At each end of its travel, a robot carriage must open a roller limit switch on the track and keep it open until the carriage stands. This part does the pressing.

- It hangs from a level face 59.5 mm above the top of the free roller. The roller is 12 mm in diameter and 6 wide.
- The switch opens at 2 mm of its 6 mm stroke.
- From the trip to the last crush of the end buffers the carriage runs up to 140 mm, and the switch must stay pressed throughout.
- The carriage arrives at up to 1.5 m/s and later backs off over the same roller.
- Two M6 threads hold the part. They lie 27 and 42 mm to one side of the roller's plane, and 38 mm from the part's middle toward the carriage's centre.
- The tripping point must be adjustable by a few millimetres.
- One at each end of the carriage, 400 a year.

A level flange for the screws and an upright blade for the roller make an angle, so I laser-cut 5 mm mild steel and bend it once. The blade reaches 63.5 mm down and presses the roller by 4 mm. That is twice what opens the switch, and 2 mm short of the end of its stroke.

The blade's lower edge is flat for 140 mm, the whole run to standstill. At each end a ramp rises 8 mm over 14 mm, so the roller is pushed down gradually on arrival and released gradually when the carriage backs off.

The screws sit toward the carriage's centre, which is a different side at each end of the track. I cut four slots, two on each side of the middle, and one part serves both ends. Each slot allows 8 mm of shift along the track to set the tripping point. Powder coat keeps rust off.

The part in CadQuery (millimetres):

```python
"""Switch cam."""

import cadquery as cq

SIDES = (-1, 1)
CLEAR = {3: 3.4, 4: 4.5, 5: 5.5, 6: 6.6, 8: 9, 10: 11, 12: 13.5, 16: 17.5, 24: 25}
CROSS = 120
CROSS_Z = 15
BEAM_H = 100
BEAM_Z = CROSS_Z + CROSS
BEAM_TOP = BEAM_Z + BEAM_H
OVERRUN = 50
CRUSH = 15
SEAT_BAR = 20
GRIND = 0.5
RAIL_Z = BEAM_TOP + SEAT_BAR - GRIND
BLOCK_H = 52
UNDER = RAIL_Z + BLOCK_H
ABSORBER_STROKE = 75
SWITCH_Z = 200
SWITCH_PRESS = 4
CAM_T = 5
CAM_FLAT = OVERRUN + ABSORBER_STROKE + CRUSH

SWITCH_TOP = SWITCH_Z + 47
CAM_SLOTS = {end: [(-end * 38, y) for y in (-42, -27)] for end in SIDES}
CAM_WIDE, CAM_DROP, CAM_RAMP = 50, UNDER - SWITCH_TOP + SWITCH_PRESS, (14, 8)
CAM_HALF = CAM_FLAT / 2 + CAM_RAMP[0]

# Bent at an inside radius of one thickness
cam = (
    cq.Workplane("YZ")
    .moveTo(-CAM_WIDE, 0)
    .lineTo(-1.5 * CAM_T, 0)
    .tangentArcPoint((2 * CAM_T, -2 * CAM_T))
    .lineTo(CAM_T / 2, -CAM_DROP)
    .lineTo(-CAM_T / 2, -CAM_DROP)
    .lineTo(-CAM_T / 2, -2 * CAM_T)
    .tangentArcPoint((-CAM_T, CAM_T))
    .lineTo(-CAM_WIDE, -CAM_T)
    .close()
    .extrude(CAM_HALF, both=True)
)

for end in SIDES:
    ramp = (
        cq.Workplane("XZ")
        .polyline([
            (end * CAM_FLAT / 2, -CAM_DROP),
            (end * CAM_HALF, CAM_RAMP[1] - CAM_DROP),
            (end * CAM_HALF, -CAM_DROP),
        ])
        .close()
        .extrude(CAM_T, both=True)
    )
    slots = (
        cq.Workplane("XY", origin=(0, 0, -CAM_T))
        .pushPoints(CAM_SLOTS[end])
        .slot2D(8 + CLEAR[6], CLEAR[6])
        .extrude(CAM_T)
    )
    cam = cam.cut(ramp).cut(slots)

result = cam
```
